Seven equal coils sit on the iron cores of a cabinet's line reactor and output chokes. Each is wound directly onto an insulating former, then lowered over its core limb.

- Limb: 60 x 120 mm, earthed. The next limb is 50 mm away and carries a coil too, so each coil has less than 25 mm, and air must pass between them.
- Winding: 28 turns of 8 x 4 mm copper strip in three layers, 106 mm long and 14 mm thick. It weighs 28 x 32 mm² x 0.43 m x 8,960 kg/m³ = 3.5 kg.
- Insulating strips, 130 mm apart, hold the coil from above and below. They must not press on the copper.
- The winding can be at 1,050 V and needs at least 14 mm of creepage to the limb.
- The coils run hot; thermal switches on three of them open at 155 °C.
- The finished coil is impregnated with varnish.
- Volume: 1,400 a year.

The former has to insulate, survive heat and bear the pull of copper strip being wound on it. I wind it from glass cloth on a mandrel, which gives a closed tube without a seam, and the varnish later makes it one solid piece with the coil.

The tube's wall is 3 mm. Its opening of 62 x 122 mm leaves 1 mm round the limb, so that the heavy coil slides on.

At each end glass tape builds up a collar 12 mm high. Along the former's wall, creepage from copper to limb is then 12 mm under the collar, 3 mm across the end and 1 mm of gap, 16 mm in all. A straight tube ending with the winding would offer only 4 mm.

Both collars are as thick as the winding and end 18 mm off the limb. The holding strips press on them and not on the copper, and 50 - 2 x 18 = 14 mm stays free for air between two coils. The total height of 130 mm leaves 106 mm for the winding.

CAD program (FreeCAD, mm):

```python
"""Inductor former."""

import FreeCAD as App
import Part
from FreeCAD import Vector

REACTOR = (60, 120, 130)  # 28 turns, 1.7 mH, 64 A
FORMER = (1, 4)
SMALL_COIL = (4, 18)
END_MARGIN = 12


def rounded(x, y, z, radius):
    z0, z1 = z
    block = Part.makeBox(x, y, z1 - z0, Vector(-x / 2, -y / 2, z0))
    corners = [e for e in block.Edges if abs(e.Vertexes[0].Z - e.Vertexes[1].Z) > 1e-6]
    return block.makeFillet(radius, corners)


def collared_former(c, former, coil):
    """Tape builds both ends up to the winding's thickness; the insulating strips above and below hold the winding through these collars."""
    limb, stack, coil_h = c
    bore, wall = former
    collar = coil[1]
    body = rounded(limb + 2 * wall, stack + 2 * wall, (0, coil_h), wall)
    for z in (0, coil_h - END_MARGIN):
        body = body.fuse(rounded(limb + 2 * collar, stack + 2 * collar, (z, z + END_MARGIN), collar))
    body = body.cut(rounded(limb + 2 * bore, stack + 2 * bore, (0, coil_h), bore))
    return body.removeSplitter()


result = collared_former(REACTOR, FORMER, SMALL_COIL)
Part.show(result)
```
